- Turns both wheels of a 58 g robot, at up to 1,360 rpm and 2.5 mN m, reversing all the time.
- Datum: middle of the chassis, whose side faces are 12 mm out on each side.
- Runs in two 3.1 mm holes through the chassis walls.
- Loose washers, 3.2 mm bore and 1 mm thick: two on the gear side, four on the other.
- Total end play: 0.4 mm.
- Gear side, outward from the washers: a gear 6 mm long, then a wheel 7.4 mm wide. Other side: a wheel 7.4 mm wide.
- Gear and wheels have 1.95 mm bores and are pressed on in a bench vice to a positive stop.
- The ends must not stand out of the wheels.
- 1,000 a year.

A builder with a vice needs stops to press against, so the axle is stepped. A 3 mm journal runs in the middle, with 2 mm ends for the press fits. Chassis and washers add up to 30 mm; a journal 30.4 mm long leaves exactly the 0.4 mm of play, however hard the wheels are pressed.

The gear end is 12.8 mm long and the other 6.8 mm, so both finish 0.6 mm inside their wheels. Total length is 50 mm. The ends are turned 0.05 mm over the bores and knurled to 2.2 mm to hold the torque, and a 0.3 mm chamfer starts them.

It is turned from 303 stainless bar, which cuts cleanly and needs no plating. Stress decides nothing: 2.5 mN m in a 2 mm end is 1.6 MPa in shear.

The part in CadQuery (millimetres):

```python
"""Axle. z = 0 is the middle of the chassis; the longer end, toward -z, takes the gear."""

import cadquery as cq

JOURNAL_D, AXLE_D, AXLE_CHAMFER = 3, 2, 0.3  # gear and wheels are pressed on the thinner ends, up to the journal's shoulders
AXLE_SUNK = 0.6  # its ends lie so far inside the wheels
PULLEY_W = 3.7
WASHER_T = 1
WASHERS_LEFT = 2
WASHERS_RIGHT = 4
END_PLAY = 0.4  # the journal is so much longer than chassis and washers together
GEAR_L = 6
CHASSIS_W = 24
THRUST = CHASSIS_W / 2 + END_PLAY / 2
GEAR_X = -THRUST - WASHERS_LEFT * WASHER_T
WHEEL_X = {-1: GEAR_X - GEAR_L, 1: THRUST + WASHERS_RIGHT * WASHER_T}  # inner faces
SHOULDERS = {-1: GEAR_X, 1: WHEEL_X[1]}
AXLE_ENDS = {side: x + side * (2 * PULLEY_W - AXLE_SUNK) for side, x in WHEEL_X.items()}

journal = (
    cq.Workplane("XY", origin=(0, 0, SHOULDERS[-1]))
    .circle(JOURNAL_D / 2)
    .extrude(SHOULDERS[1] - SHOULDERS[-1])
)
axle = (
    cq.Workplane("XY", origin=(0, 0, AXLE_ENDS[-1]))
    .circle(AXLE_D / 2)
    .extrude(AXLE_ENDS[1] - AXLE_ENDS[-1])
    .faces("|Z")
    .edges()
    .chamfer(AXLE_CHAMFER)
    .union(journal)
)

result = axle
```
